A fertiliser hopper on a trencher tips forward by up to 46 degrees when the tool is raised, and a roof over its front third keeps 70 kg of granules inside. This part is the gable that carries the roof at each end, 400 a year, outdoors and in fertiliser dust; at worst it holds 250 N. From the inner face of the hopper's front wall and the level of its rim, the roof sheet starts 4 mm back and 2 mm down and climbs to a ridge 157 mm back and 158 mm up, while the hopper's 1.5 mm side wall has two 6.6 mm holes 12 mm below the rim, at 155 and 277 mm back.

The roof needs its front slope supported and its ridge held, and the second screw lies well behind the ridge. A symmetrical triangle does both: 306 mm long, with its peak 160 mm above its base. The rear slope stays free of roof, so sacks can be emptied there.

Below the triangle a strip of 22 mm reaches down inside the hopper's wall and takes the two M6 bolts. Lapped inside, it sheds granules into the hopper and not out through the joint.

Even 500 N on one bolt, twice the whole load, is only 56 MPa on the edge of its hole in 1.5 mm sheet. So the hopper's own gauge is enough.

It is laser cut from S235, left flat, and welded to the roof. The edges are broken by 0.3 mm for the powder coat and for the hands that reach in to fill the hopper.

The part in FreeCAD (millimetres):

```python
"""Cowl side.

x points forward and z up, with the hopper level. The inner face of its front wall lies at x = -155, its rim at z = 322.
"""

import FreeCAD as App
import Part
from FreeCAD import Vector
from math import pi

CLEAR = {3: 3.4, 4: 4.5, 5: 5.5, 6: 6.6, 8: 9, 10: 11, 12: 13.5, 16: 17.5}
HOPPER_U = (-629, -155)
HOPPER_TOP = 322
COWL_RIDGE, COWL_SCREW_US = (-312, 480), (-432, -310)
COWL_FOOT = (HOPPER_U[1] - 4, HOPPER_TOP - 2)
SHEET = 1.5
EDGE_BREAK = 0.3  # the free edges of covers are ground off with a flap wheel before they are coated

Y = Vector(0, 1, 0)


def side_plate(points, t):
    """A flat piece that stands in the xz plane, centred on y = 0."""
    corners = [Vector(x, -t / 2, z) for x, z in points]
    return Part.Face(Part.makePolygon(corners + corners[:1])).extrude(Y * t)


def side_holes(plate, d, points):
    return plate.cut([Part.makeCylinder(d / 2, 1000, Vector(x, -500, z), Y) for x, z in points])


def break_edges(sheet, size, t=SHEET):
    """Both corners of a sheet's free cut edges; holes that a screw or switch covers stay as cut. Size 0 leaves the sheet as it comes off the laser."""
    if not size:
        return sheet
    rims = [e for e in sheet.Edges if abs(abs(e.CenterOfMass.y) - t / 2) < 0.001]
    return sheet.makeChamfer(size, [e for e in rims if not (e.isClosed() and e.Length < 25 * pi)])


back = (2 * COWL_RIDGE[0] - COWL_FOOT[0], COWL_FOOT[1])
bottom = HOPPER_TOP - 24
side = side_plate([COWL_FOOT, COWL_RIDGE, back, (back[0], bottom), (COWL_FOOT[0], bottom)], SHEET)
side = side.makeFillet(4, [e for e in side.Edges
                           if abs(e.Length - SHEET) < 0.001 and abs(e.CenterOfMass.z - bottom) < 0.001])
side = side_holes(side, CLEAR[6], [(u, HOPPER_TOP - 12) for u in COWL_SCREW_US])
side = break_edges(side, EDGE_BREAK)

result = side
Part.show(result)
```
